This upright piece carries a robot car's circuit boards on its front and keeps splashes from the water tank off them. Datum: deck top, on the car's centre line; x to the right, z up, mm.
- Controller, x −62 to −9, z 9 to 78: M3 holes at (−59.5, 64), (−54.4, 12), (−26.4, 12).
- Motor driver, x 15.5 to 58.5, z 19.5 to 62.5: M3 holes at x 19 and 55, z 23 and 59.
- Deck, 3 mm thick and 148 wide here: slots 12.4 × 3.4 at x ±22, 3.4 mm holes at x ±42.
- A 3 mm brace meets the front at x = 7, with a 12 mm tongue at z 58 and an M3 screw at z 26.
- Tank lid: top at z 56, 7 mm behind.
- Plugs are pushed on rearward with about 10 N at z 40.
- 1,000 a year.

Splashes call for a closed sheet, and the boards for a pattern of holes, so this is one laser-cut piece of 3 mm acrylic, in black.

It is 127 mm wide. It rises 72 mm behind the controller and 64 behind the driver, so it tops the tank lid by 16 and 8 mm. The controller's top 6 mm stay uncovered.

Two 12 mm tongues place it in the deck. Beside them, T-slots in the lower edge take M3 × 12 screws and square nuts, because a thread cut into the edge of 3 mm acrylic would split it. The slots are 11 mm deep for the 9 mm of screw that come through the deck.

Those screws stand only 1.5 mm from the wall's rear edge, so alone they have almost no lever against 10 N at 40 mm height. The brace takes that push, through the screw at x = 7. Its tongue, in a 3.4 × 12.4 slot above, only places it: a rearward push would slide the wall off the tongue.

The part in CadQuery (millimetres):

```python
"""Bulkhead. Carries the boards and keeps the tank's splashes off them. Seen from the front, x is to the right and y up; the deck's top is at y = 50, the front face at z = 3."""

import cadquery as cq

SHEET = 3
LOWER_Z, DECK_GAP = 15, 29
LOWER_TOP = LOWER_Z + SHEET
UPPER_Z = LOWER_TOP + DECK_GAP
TOP = UPPER_Z + SHEET
M3_LASER = 3.4
PLAY = 0.4
NUT_AF = 5.5
SQUARE_H, NUT_IN = 1.8, 5  # DIN 562 M3 square nuts in the T-slots
WALL_TABS, WALL_SCREWS, TENON = (-22, 22), (-42, 42), 12  # bulkhead
UNO_X = -62
UNO_TOP = 128
UNO_HOLES = [(14, 2.5), (66, 7.6), (66, 35.6)]  # Arduino Uno R3 hole pattern
DRIVER_W, DRIVER_HOLES, DRIVER_X, DRIVER_Z = 43, 36, 37, 91
HOSE_X = 7
MAST_TAB_Z = 108
MAST_SCREW_Z = 76
SIDES = (-1, 1)
UNO_SCREWS = [(UNO_X + across, UNO_TOP - down) for down, across in UNO_HOLES]
DRIVER_SCREWS = [(DRIVER_X + a * DRIVER_HOLES / 2, DRIVER_Z + b * DRIVER_HOLES / 2) for b in SIDES for a in SIDES]
BOARD_SCREWS = UNO_SCREWS + DRIVER_SCREWS


def nut_trap():
    """A T-slot for an M3 x 12 screw and its square nut, running up from an edge at y = 0."""
    slot = cq.Workplane("XY").center(0, 5).rect(M3_LASER, 12).extrude(SHEET).edges("|Z").fillet(1)
    nut = (
        cq.Workplane("XY")
        .center(0, NUT_IN + (SQUARE_H + PLAY) / 2)
        .rect(NUT_AF + 0.3, SQUARE_H + PLAY)
        .extrude(SHEET)
    )
    return slot.union(nut)


left, right = UNO_X - 5, DRIVER_X + DRIVER_W / 2 + 1.5
high, low = UNO_TOP - 6, DRIVER_Z + DRIVER_W / 2 + 1.5
wall = (
    cq.Workplane("XY")
    .polyline([(left, TOP), (right, TOP), (right, low), (HOSE_X + 22, low), (HOSE_X + 10, high), (left, high)])
    .close()
    .extrude(SHEET)
    .edges("|Z")
    .filter(lambda e: e.Center().y > TOP + 1)
    .fillet(4)
)
tabs = (
    cq.Workplane("XY")
    .pushPoints([(x, TOP - SHEET / 2) for x in WALL_TABS])
    .rect(TENON, SHEET)
    .extrude(SHEET)
)
wall = wall.union(tabs)
for x in WALL_SCREWS:
    wall = wall.cut(nut_trap().translate((x, TOP, 0)))
wall = (
    wall.faces(">Z")
    .workplane(origin=(0, 0, 0))
    .pushPoints(BOARD_SCREWS + [(HOSE_X, MAST_SCREW_Z)])
    .hole(M3_LASER)
)
mast_slot = (
    cq.Workplane("XY")
    .center(HOSE_X, MAST_TAB_Z)
    .rect(SHEET + PLAY, TENON + PLAY)
    .extrude(SHEET)
)
wall = wall.cut(mast_slot)

result = wall
```
